One pattern of upright plate closes both ends of a battery chassis that slides into an underwater vehicle's tube of 176 mm bore, so 50 are needed a year. Measured from the tube's axis, it meets a joint ring at 82 mm radius (both sides and bottom), by M4 screws at the aft end and loose 4.2 mm guide pins at the fore end, and takes M4 screws from two rails 69 mm out and 10 mm down, and from a keel bar 70.5 mm down, plus 4.2 mm standoffs for two glides at 79.8 mm radius, 157° and 203° from the top. An antenna lead and wiring pass over the top, sonar leads lie 69 mm from the axis at 110° either side, a leak probe's lead and plug pass 17 mm beside the keel bar's screw, bilge water must run along the bottom, and a snatch throws the loaded chassis lengthwise at three times its weight: about 7.5 kg, 5.2 kg of it battery, centred 35 mm below the axis.

All the features lie in one plane, so a laser-cut sheet of 5052-H32, 3 mm thick, does the job without a bend. The chassis's snatch is 7.5 x 9.81 x 3 = 221 N. The fore pins are loose, so the aft plate's three ring screws hold it all: 221 x 35 / 82 = 94 N at the bottom one and 63 N at each side, which is little for an M4.

The disc has a radius of 86.3 mm, which leaves 1.7 mm to the bore. Everything higher than 30 mm above the axis is cut away, and a window drops to 4 mm above it, so the plate slides past the antenna lead and the wiring has a wide sill to cross. At 110° on both flanks, 14 mm notches reach in to 68 mm and clear the sonar leads.

Two 4 mm slots in the bottom edge let bilge water through. Beside the keel screw are two 9 mm holes, one on each side, so the leak probe's plug passes whichever way round the plate is fitted. There are also two 36 mm holes in the lower half. The glide holes are cut in every plate, which keeps one pattern for both ends.

The model, in FreeCAD:

```python
"""Chassis plate. Open at the top and notched at the flanks, so that it slides past the antenna's and the sonar arrays' leads.

Drawn flat, with its origin on the tube's axis: the plate's Y points up in the vehicle, and is the Z that ray() gives.
"""

import math
import FreeCAD as App
import Part
from FreeCAD import Vector

PLATE_SCREW_R = 82
CHASSIS_BEARINGS = (90, 180, 270)
LIMBER_BEARINGS, LIMBER_D = (175, 185), 4  # bilge water runs through the joint rings and the chassis plates to the leak probes
PLATE_THICK = 3
CHASSIS_R = 86.3
GLIDE_BEARINGS = (157, 203)
GLIDE_R = 79.8
RAIL = 10
RAIL_X = 69
PLATE_TOP, LEAD_NOTCH_R, LEAD_NOTCH = 30, 68, 14
KEEL_Z = -70.5
DECK_Z = -5
RAIL_Z = DECK_Z - RAIL / 2
BILGE_LEAD_X, BILGE_LEAD_D = 17, 9  # the way of the leak probe's lead and plug through the aft plate
ARRAY_BEARINGS = (110, -110)


def ray(bearing, r=1, y=0):
    """The point r from the hull's axis on a bearing."""
    return Vector(r * math.sin(math.radians(bearing)), y, r * math.cos(math.radians(bearing)))


CHASSIS_SCREWS = [(ray(b, PLATE_SCREW_R).x, ray(b, PLATE_SCREW_R).z) for b in CHASSIS_BEARINGS]
BAR_SCREWS = [(-RAIL_X, RAIL_Z), (RAIL_X, RAIL_Z), (0, KEEL_Z)]
CLINCH_HOLE = 4.2
GLIDE_POSTS = [(ray(b, GLIDE_R).x, ray(b, GLIDE_R).z) for b in GLIDE_BEARINGS]


def upright_edges(shape):
    """The edges that run through the plate's thickness."""
    return [e for e in shape.Edges if abs(e.CenterOfMass.z - PLATE_THICK / 2) < 0.01]


def arch(sill):
    """The cable window in the top of a plate."""
    window = Part.makeCylinder(74, PLATE_THICK)
    window = window.cut(Part.makeBox(200, 200, PLATE_THICK + 2, Vector(-100, sill - 200, -1)))
    return window.makeFillet(8, [e for e in upright_edges(window) if abs(e.CenterOfMass.y - sill) < 0.01])


def rim_slot(bearing, r, width):
    """A slot in from the rim on a bearing, its round end centred r from the axis."""
    w, rim = width / 2, CHASSIS_R + 10
    a, b, c, d = Vector(-w, r, -1), Vector(w, r, -1), Vector(w, rim, -1), Vector(-w, rim, -1)
    wire = Part.Wire([
        Part.Arc(a, Vector(0, r - w, -1), b).toShape(),
        Part.LineSegment(b, c).toShape(),
        Part.LineSegment(c, d).toShape(),
        Part.LineSegment(d, a).toShape(),
    ])
    slot = Part.Face(wire).extrude(Vector(0, 0, PLATE_THICK + 2))
    return slot.rotated(Vector(0, 0, 0), Vector(0, 0, 1), -bearing)


def hole(x, y, r):
    return Part.makeCylinder(r, PLATE_THICK + 2, Vector(x, y, -1))


# the disc's seam is turned to the top, where the plate is open
plate = Part.makeCylinder(CHASSIS_R, PLATE_THICK).rotated(Vector(0, 0, 0), Vector(0, 0, 1), 90)
plate = plate.cut(arch(4))
plate = plate.cut(Part.makeBox(200, 200, PLATE_THICK + 2, Vector(-100, PLATE_TOP, -1)))
for b in ARRAY_BEARINGS:
    plate = plate.cut(rim_slot(b, LEAD_NOTCH_R + LEAD_NOTCH / 2, LEAD_NOTCH))
plate = plate.removeSplitter()

corners = []
for e in upright_edges(plate):
    p = e.CenterOfMass
    if p.y > PLATE_TOP - 1 or p.y < -1 and math.hypot(p.x, p.y) > CHASSIS_R - 1:
        corners.append(e)
plate = plate.makeFillet(2, corners)

cuts = [rim_slot(b, PLATE_SCREW_R, LIMBER_D) for b in LIMBER_BEARINGS]
cuts += [hole(x, y, CLINCH_HOLE / 2) for x, y in GLIDE_POSTS]
cuts += [hole(x, KEEL_Z, BILGE_LEAD_D / 2) for x in (-BILGE_LEAD_X, BILGE_LEAD_X)]
cuts += [hole(x, -28, 18) for x in (-28, 28)]
cuts += [hole(x, y, 2.25) for x, y in CHASSIS_SCREWS + BAR_SCREWS]
for tool in cuts:
    plate = plate.cut(tool)

result = plate.removeSplitter()
Part.show(result)
```
